Design the deck of a radio-controlled bait boat, 30 a year, used in rain and sun. Measure from the deck's lower rim at the stern, on the centre line. It must cover a hull flange 306 mm wide and 1,036 long, whose top lies 11.5 up. A 6 mm plywood gunwale, bonded under the top of the deck's skirt along the sides and bow and bedded in paste across the stern, stands on that flange over a gasket squeezed to 2 mm, and takes the screws that hold deck and hull together. Two bait trays with rims 98 x 268 sit side by side, 78 either side of centre. They tip 85° aft about a line 36 forward and 57 up, and in that swing the rear edges of their floors dip to 27 up, and their rear rims to 14 up, just behind the stern. Each tray turns in a 14 mm bush inboard and on an 8 mm stud outboard, and carries 15 N. Two servos with cranks 359 forward and 76 up must be housed dry. A handle with M4 screws at 128 centres, 317 and 445 forward, lifts the boat with up to 400 N; a plate 200 x 161 backs it from inside.

A metre-long shell at 30 a year suits vacuum forming over one plug. ASA stands sunlight, and I draw it 2.5 mm thick. Forming thins the sheet, and the deck's skin has about 1.6 times the area of its plan. So it must start as a 4 mm sheet, which leaves about 2.5 on average, and about 2 in the troughs, whose walls and floor have twice the area of their mouths.

Forming decides the walls: the skirt has 3° of draft, the troughs 6.5°, the stern leans 9° and the cabin sides 12°. The upper edges are rounded.

The trough floors lie 23 up, which leaves 4 mm under the rear edges of the trays' floors as they swing. They are 78 wide at the floor and open astern, so that the trays can swing out over the stern. The spine left between them takes the inboard bushes in 14.1 mm holes; the outer trough walls have 8.1 mm holes for the studs.

The cabin roof stands at 111, over the servos. The skirt is 22 deep and 314 wide, so the hull's flange lies hidden just inside it. Openings for handle, lamps, rig release (the middle hole in the stern), switch, charging well and vent are drilled after forming.

CAD program (build123d, mm):

```python
"""Deck."""

import math
from functools import cache
from build123d import *

SIDES = (-1, 1)  # port, starboard


def sin(a):
    return math.sin(math.radians(a))


def cos(a):
    return math.cos(math.radians(a))


def tan(a):
    return math.tan(math.radians(a))


wall = 2.5
trim_depth = 8
half_beam, straight, waist_r, waist_turn, bow_r, nose_r = 157, 330, 2600, 7.7, 1050, 22
skirt_h, skirt_r, skirt_draft, stern_corner_r = 22, 12, 3, 15
house_z, house_y, side_inset, side_lean, stern_lean, house_nose_r = 8, 1, 19, 12, 9, 14
edge_r, crest_r, foot_r = 4.5, 8, 4
spine_z, camber_r, ledge_z, step_z, roof_z = 72, 1600, 78, 75, 111
ledge_y, cabin_y, cabin_lean = 267, 284, 27
trough_x0, trough_x1, trough_z, trough_y, trough_draft, trough_r = 36, 114, 23, 245, 6.5, 5.5
roof_centre, roof_r, roof_foot_r = 300, 208, 246
step_centre, step_r, step_foot_r, step_foot_z = 480, 169, 219, 30
crown_r, crown_y, crown_z, crown_fall = 1400, 700, 36, 1.6
handle_y = 381
handle_centres = 128
roof_lamp_y = 483
bow_lamp_y = 914
stern_lamp_x = 17.5
stern_lamp_z = 42
stem_d = 8
panel_z = 95
switch_x = 79
switch_d = 16
pilot_xs = (-99, -66)
pilot_d = 5
vent_z = 57
vent_d = 3
cup_z = 93
cup_d = 24
m4_hole = 4.5
pivot_y = 36
pivot_z = 57
bush_d = 14
stud_d = 8
AFT = Rot(90, 0, 0)


def outboard(side):
    return Rot(0, 90 * side, 0)


def on_stern(x, z):
    return Pos(x, house_y + (z - house_z) * tan(stern_lean), z) * Rot(-stern_lean, 0, 0)


def on_cabin(x):
    return Pos(x, cabin_y + (panel_z - ledge_z) * tan(cabin_lean), panel_z) * Rot(-cabin_lean, 0, 0) * AFT


DOMES = [Pos(0, roof_lamp_y, roof_z), Pos(0, bow_lamp_y, crown_z - (bow_lamp_y - crown_y) * tan(crown_fall)) * Rot(-crown_fall, 0, 0)]
cabin_slope = math.degrees(math.atan((roof_z - step_z) / (roof_foot_r - roof_r)))
CUP = Pos(0, roof_centre + roof_r + (roof_z - cup_z) / tan(cabin_slope), cup_z) * Rot(-cabin_slope, 0, 0)
VENT = Pos(half_beam - side_inset - (vent_z - skirt_h) * tan(side_lean), ledge_y, vent_z) * Rot(0, 90 - side_lean, 0)
HANDLE_YS = [handle_y + s * handle_centres / 2 for s in SIDES]
bow_centre = (half_beam - waist_r + (waist_r - bow_r) * cos(waist_turn), straight + (waist_r - bow_r) * sin(waist_turn))


def sheer(inset, aft, nose=0, corner=0):
    """The deck's plan, drawn in by inset: straight sides, then two arcs to the bow."""
    x, r = half_beam - inset, bow_r - inset
    knee = (bow_centre[0] + r * cos(waist_turn), bow_centre[1] + r * sin(waist_turn))
    tip = (0, bow_centre[1] + math.sqrt(r ** 2 - bow_centre[0] ** 2))
    with BuildSketch() as plan:
        with BuildLine():
            Polyline(tip, (0, aft), (x, aft), (x, straight))
            RadiusArc((x, straight), knee, inset - waist_r)
            RadiusArc(knee, tip, -r)
        make_face()
        mirror(about=Plane.YZ)
        if nose:
            fillet(plan.vertices().sort_by(Axis.Y)[-1], nose)
            fillet(plan.vertices().group_by(Axis.Y)[0].filter_by(lambda v: abs(v.X) > 1), corner)
    return plan.sketch


def rounded_sheer(inset):
    return sheer(inset, inset, nose_r - inset, stern_corner_r - inset)


def shifted(points, w):
    """An open polyline, moved by w to its right."""
    ways = [(Vector(b) - Vector(a)).normalized() for a, b in zip(points, points[1:])]
    mitres = [(a + b) / (1 + a.dot(b)) for a, b in zip(ways[:1] + ways, ways + ways[-1:])]
    return [(p[0] + w * m.Y, p[1] - w * m.X) for p, m in zip(points, mitres)]


def creases(solid, test):
    """The edges at which two faces meet at an angle, and whose middle passes the test."""
    sides = {}
    for face in solid.faces():
        for edge in face.edges():
            sides.setdefault(edge, []).append(face)
    return [e for e, f in sides.items() if len(f) == 2 and test(e @ 0.5) and f[0].normal_at(e @ 0.5).dot(f[1].normal_at(e @ 0.5)) < 0.999]


def skirt_body(w, below=0):
    """The rolled skirt. In all the bodies, w is the depth under the outer skin."""
    with BuildPart() as skirt:
        with BuildSketch(Plane.XY.offset(-below)):
            add(rounded_sheer(w))
        extrude(amount=below + skirt_h - w)
        draft(skirt.faces().filter_by(Plane.XY, reverse=True), Plane.XY, skirt_draft)
        fillet(skirt.faces().sort_by(Axis.Z)[-1].edges(), skirt_r - w)
    return skirt.part


def tier(centre, top_r, base_r, top_z, base_z, w):
    """A step of the cabin, whose front is round in plan."""
    with BuildPart() as cone:
        with BuildSketch(Plane.YZ):
            outline = shifted([(centre, top_z), (centre + top_r, top_z), (centre + top_r + (base_r - top_r) * top_z / (top_z - base_z), 0)], w)
            Polygon(*outline, (outline[-1][0], -5), (centre, -5), align=None)
        revolve(axis=Axis((0, centre, 0), (0, 0, 1)))
    return cone.part


def profile_body(w):
    """After deck, ledge, cabin, step and foredeck, wider than the raised part of the deck."""
    wide, far = 145, 1100
    with BuildPart() as top:
        add(tier(roof_centre, roof_r, roof_foot_r, roof_z, step_z, w))
        add(tier(step_centre, step_r, step_foot_r, step_z, step_foot_z, w))
        with BuildSketch(Plane.YZ):
            back = shifted([(ledge_y - 28, ledge_z - 28), (ledge_y, ledge_z), (cabin_y, ledge_z), (cabin_y + 60 * tan(cabin_lean), ledge_z + 60)], w)
            Polygon(*back, (far, 150), (far, -10), (ledge_y - 28, -10), align=None)
        extrude(amount=wide, both=True, mode=Mode.INTERSECT)
        with BuildSketch(Plane.XZ.offset(20)):
            with Locations((0, spine_z - camber_r)):
                Circle(camber_r - w)
        extrude(amount=-cabin_y - 20)
        with BuildSketch(Plane((0, crown_y, crown_z), (1, 0, 0), (0, -cos(crown_fall), sin(crown_fall))).offset(100)):
            with Locations((0, -crown_r)):
                Circle(crown_r - w)
        extrude(amount=-500)
        with Locations((0, -10, house_z)):
            Box(2 * wide, far - 10, 150, align=(Align.CENTER, Align.MIN, Align.MIN), mode=Mode.INTERSECT)
        within = lambda p: abs(p.X) < wide - 1 and p.Z > house_z + 1 and 0 < p.Y < 1000
        crest = lambda p: p.Z > roof_z - 4 or (abs(p.Z - ledge_z + w) < 0.1 and p.Y < cabin_y - 5) or (p.Y > 600 and p.Z > step_z - 4)
        fillet(creases(top.part, lambda p: within(p) and crest(p)), crest_r - w)
        fillet(creases(top.part, within), foot_r + w)
    return top.part


def trough_body(w):
    grow = 2 * w * (1 / cos(trough_draft) - tan(trough_draft))
    with BuildPart() as troughs:
        with BuildSketch(Plane.XY.offset(trough_z - w)):
            with Locations(((trough_x0 + trough_x1) / 2, (trough_y - 40) / 2)):
                RectangleRounded(trough_x1 - trough_x0 + grow, trough_y + 40 + grow, crest_r + grow / 2)
        extrude(amount=70, taper=-trough_draft)
        fillet(troughs.faces().sort_by(Axis.Z)[0].edges(), trough_r + w)
        mirror(about=Plane.YZ)
    return troughs.part


@cache
def deck_body(w, below=0):
    with BuildPart() as deck:
        with BuildSketch(Plane.XY.offset(house_z)):
            add(sheer(side_inset - (skirt_h - house_z) * tan(side_lean) + w / cos(side_lean), -30))
        extrude(amount=roof_z)
        draft(deck.faces().filter_by(Plane.XY, reverse=True).filter_by(Plane.XZ, reverse=True), Plane.XY.offset(house_z), side_lean)
        add(profile_body(w), mode=Mode.INTERSECT)
        split(bisect_by=Plane(origin=(0, house_y + w / cos(stern_lean), house_z), z_dir=(0, cos(stern_lean), -sin(stern_lean))))
        fillet(creases(deck.part, lambda p: p.Y > 1000 and abs(p.X) < 0.1 and p.Z > house_z + 1), house_nose_r - w)
        add(trough_body(w), mode=Mode.SUBTRACT)
        fillet(creases(deck.part, lambda p: p.Z > house_z + 1), edge_r - w)
        add(skirt_body(w, below))
    return deck.part


def trough_x(z):
    """A trough's outer wall, on its wet side."""
    return trough_x1 + (z - trough_z) * tan(trough_draft)


def spine_x(z):
    """Half the width of the spine, outside."""
    return trough_x0 - (z - trough_z) * tan(trough_draft)


DECK_HOLES = [  # place on the outer skin, with z pointing out, and diameter
    *[(Pos(0, y, roof_z), m4_hole) for y in HANDLE_YS],
    *[(place, stem_d + 0.2) for place in DOMES],
    *[(on_stern(x, stern_lamp_z) * AFT, stem_d + 0.2) for x in (-stern_lamp_x, 0, stern_lamp_x)],
    *[(on_cabin(x), pilot_d + 0.1) for x in pilot_xs],
    (on_cabin(switch_x), switch_d + 0.2),
    (VENT, vent_d),
    (CUP, cup_d + 0.5),
    *[(Pos(s * spine_x(pivot_z), pivot_y, pivot_z) * outboard(s), bush_d + 0.1) for s in SIDES],
    *[(Pos(s * trough_x(pivot_z), pivot_y, pivot_z) * outboard(-s), stud_d + 0.1) for s in SIDES],
]

with BuildPart() as deck:
    add(deck_body(0))
    add(deck_body(wall, trim_depth), mode=Mode.SUBTRACT)
    for place, d in DECK_HOLES:
        with Locations(place):
            Cylinder(d / 2, 9, mode=Mode.SUBTRACT)

result = deck.part
```
